First plate of an electrolyser's cell pack, 162 mm square. It passes 150 A from a collector behind it, through 0.1 mm graphite foil, and spreads water over a 107 × 140 mm active area, under 0.25 mm porous titanium.

From the centre, x to the rear, y up; ports and slots repeat turned half round:
- Back: water bores of 8 mm at (-67, 15), (-67, -50), gas bore of 4 mm at (-67, 53). O-rings, 13 and 9 mm outside, seal round them. The collector has unsupported holes of 16 and 12 mm there.
- Front: water manifolds 8.5 × 48 mm at (-67, 13), (-67, -41).
- Rubber seal on 0.025 mm tape, squeezed about 25%: a 1.2 × 0.8 mm bead, 3 mm inside the outline and dowel holes, pressed flush; 1.2 × 0.9 mm lips, 5 mm radius round the gas ports, pressed to 0.3 mm above the face; a tie, 0.8 × 0.8 mm, joins each lip to the bead beside it.
- 4 mm dowels: (-71, 69), (71, -69), (65, 75).

Clamp up to 180 kN; hydrogen at 30 bar in the gas bores, water at 3 bar; wet oxygen, 70 °C, 20,000 hours. 200 a year.

The plate must conduct and survive wet oxygen for 20,000 hours. Heavily doped silicon can do so bare, though its life has still to be tested. Only the rib crests and the back, where current crosses, get a titanium contact, kept clear of the O-rings' seats. The pattern is diamond-ground. The corners are clipped because the wafer comes from a 212 mm round crystal.

It is 3 mm thick because it spans the collector's holes. Half the thickness would more than quadruple the bending stress there. I estimate 60 MPa, still to be tested.

The water manifolds are sunk only 0.4 mm. Cut through, their 48 mm length would reach far outside the 13 mm O-rings. Fifty-six channels, 1.2 mm wide and 0.4 deep at 2.5 pitch, leave 1.3 mm ribs for the current. Three cross grooves at each end spread the water. The feeds are only 0.8 mm wide, since the titanium bridges them under load.

Seal grooves are 1.8 mm wide, and the ties' 1.3, giving the rubber room to spread. Depths of 0.62 mm for the bead and 0.4 for the lips give 26 and 25% squeeze, the tape counted.

CAD program (CadQuery, mm):

```python
"""Anode end wafer. Channelled on its upper face, the front; O-rings seal on its flat back, at z = 0."""

import math
import cadquery as cq

CELL = 162
INGOT_D = 212  # the wafers' corners are what is left of the round crystal
END_WAFER_T = 3  # spreads the clamp's load into the graphite foil, and carries it across the collector's holes
WAFER_BEVEL = 0.15  # round the outline, against chipping
DOWEL_X, DOWEL_Y = 71, 69  # the pair, from the stack's axis
KEY_X, KEY_Y = 65, 75  # the third
DOWEL_HOLE = 4.2  # for dowels of 4
CHANNELS, CHANNEL_STEP, CHANNEL_W = 56, 2.5, 1.2
FEED_W = 0.8  # narrow, since the porous titanium spans the feeds under load
GROOVE_DEPTH = 0.4
ROOT_R, FIELD_R = 0.15, 0.8  # at the root of every wall, and at the flow field's corners
ANODE_HEADERS = 3
HEADER_X = 52.5
PORT_X = -67
WATER_PORT_Y = (15, -50)
GAS_PORT_Y = 53
WATER_SLOT_Y = (13, -41)
WATER_SLOT_W, WATER_SLOT_L = 8.5, 48
GAS_MANIFOLD_D = 6
GROOVE_W = 1.8
BEAD_DEPTH = 0.62  # grooves of bead and ties
BEAD_INSET = 3  # from the wafer's edge and the dowel holes to the middle of the bead
RING_OFFSET = 2
SEAL_BEND = 2.5  # least radius at the middle of a lip or bead
TIE_W = 0.8
TIE_PLAY = 0.25
WATER = dict(bore=8)
GAS = dict(bore=4)


def both_halves(points):
    return [*points, *[(-x, -y) for x, y in points]]


WATER_PORTS = both_halves([(PORT_X, y) for y in WATER_PORT_Y])
WATER_SLOTS = both_halves([(PORT_X, y) for y in WATER_SLOT_Y])
GAS_PORTS = both_halves([(PORT_X, GAS_PORT_Y)])
PORTS = [(WATER, WATER_PORTS), (GAS, GAS_PORTS)]
DOWELS = [*both_halves([(-DOWEL_X, DOWEL_Y)]), (KEY_X, KEY_Y)]
ANODE_TIE = (BEAD_INSET - CELL / 2, PORT_X - GAS_MANIFOLD_D / 2 - RING_OFFSET, GAS_PORT_Y)  # from x, to x, at y


def upper_face():
    return cq.Workplane("XY", origin=(0, 0, END_WAFER_T))


def water_manifolds():
    return upper_face().pushPoints(WATER_SLOTS).slot2D(WATER_SLOT_L, WATER_SLOT_W, 90).extrude(-GROOVE_DEPTH)


def bead_loop(grown=0):
    """What the middle of the bead encloses, grown all round. It gives way to the dowels, and is alike in both halves."""
    edge, berth = CELL / 2 - BEAD_INSET + grown, DOWEL_HOLE / 2 + BEAD_INSET - grown
    outline = both_halves([
        (-edge, DOWEL_Y - berth), (berth - DOWEL_X, DOWEL_Y - berth), (berth - DOWEL_X, edge),
        (KEY_X - berth, edge), (KEY_X - berth, KEY_Y - berth), (edge, KEY_Y - berth),
    ])

    def on_edge(e):
        return max(abs(e.Center().x), abs(e.Center().y)) > edge - 0.01

    return (
        upper_face().polyline(outline).close().extrude(-BEAD_DEPTH)
        .edges("|Z").filter(lambda e: not on_edge(e)).fillet(berth)
        .edges("|Z").filter(on_edge).fillet(SEAL_BEND + grown)
    )


def anode_lips():
    """The grooves of the anode's lips, round the gas manifolds."""
    middle = GAS_MANIFOLD_D / 2 + RING_OFFSET
    return (
        upper_face().pushPoints(GAS_PORTS)
        .circle(middle + GROOVE_W / 2).circle(middle - GROOVE_W / 2)
        .extrude(-GROOVE_DEPTH)
    )


def ties(start, end, y):
    """The ties' grooves. They reach to the middle of a lip, whose other half keeps an unbroken floor."""
    return (
        upper_face().pushPoints(both_halves([((start + end) / 2, y)]))
        .slot2D(end - start, TIE_W + 2 * TIE_PLAY)
        .extrude(-BEAD_DEPTH)
    )


def grooves(cut):
    """What is taken out of the wafer's upper face, with its roots eased."""
    return cut.faces("<Z").edges().chamfer(ROOT_R)  # the root's radius is drawn as its chord


def flow_field(headers, manifolds, mouth):
    """Parallel channels inside a border, cross grooves that spread the flow, and the feeds that open into each manifold's mouth."""
    rows = [(k - (CHANNELS - 1) / 2) * CHANNEL_STEP for k in range(CHANNELS)]
    width, height, feed_l = 2 * HEADER_X, 2 * rows[-1], abs(PORT_X) - HEADER_X
    border = (
        upper_face().rect(width + CHANNEL_W, height + CHANNEL_W).extrude(-GROOVE_DEPTH)
        .edges("|Z").fillet(FIELD_R)
        .cut(upper_face().rect(width - CHANNEL_W, height - CHANNEL_W).extrude(-GROOVE_DEPTH))
    )
    channels = (
        upper_face().rarray(1, CHANNEL_STEP, 1, CHANNELS - 2)
        .rect(width, CHANNEL_W).extrude(-GROOVE_DEPTH)
    )
    feeds = (
        upper_face()
        .pushPoints([(x - math.copysign(feed_l / 2, x), row) for x, y in manifolds for row in rows if abs(row - y) + FEED_W < mouth / 2])
        .slot2D(feed_l + FEED_W, FEED_W).extrude(-GROOVE_DEPTH)
    )
    cross = (
        upper_face().pushPoints(both_halves([(HEADER_X - k * CHANNEL_STEP, 0) for k in range(1, headers)]))
        .rect(CHANNEL_W, height).extrude(-GROOVE_DEPTH)
    )
    return grooves(border).union(grooves(channels)).union(grooves(feeds)).union(grooves(cross))


def anode_grooves():
    """The water channels and the seal's grooves."""
    bead = bead_loop(GROOVE_W / 2).cut(bead_loop(-GROOVE_W / 2))
    return [flow_field(ANODE_HEADERS, WATER_SLOTS, WATER_SLOT_L), grooves(anode_lips()),
            grooves(bead.union(ties(*ANODE_TIE)))]


def plain_wafer(thickness):
    return (
        cq.Workplane("XY").rect(CELL, CELL).extrude(thickness)
        .intersect(cq.Workplane("XY").circle(INGOT_D / 2).extrude(thickness))
        .faces("|Z").edges().chamfer(WAFER_BEVEL)
        .faces(">Z").workplane(origin=(0, 0, 0))
        .pushPoints(DOWELS).hole(DOWEL_HOLE)
    )


wafer = plain_wafer(END_WAFER_T)
for port, places in PORTS:
    wafer = wafer.faces(">Z").workplane(origin=(0, 0, 0)).pushPoints(places).hole(port["bore"])

wafer = wafer.cut(grooves(water_manifolds()))
for groove in anode_grooves():
    wafer = wafer.cut(groove)

result = wafer
```
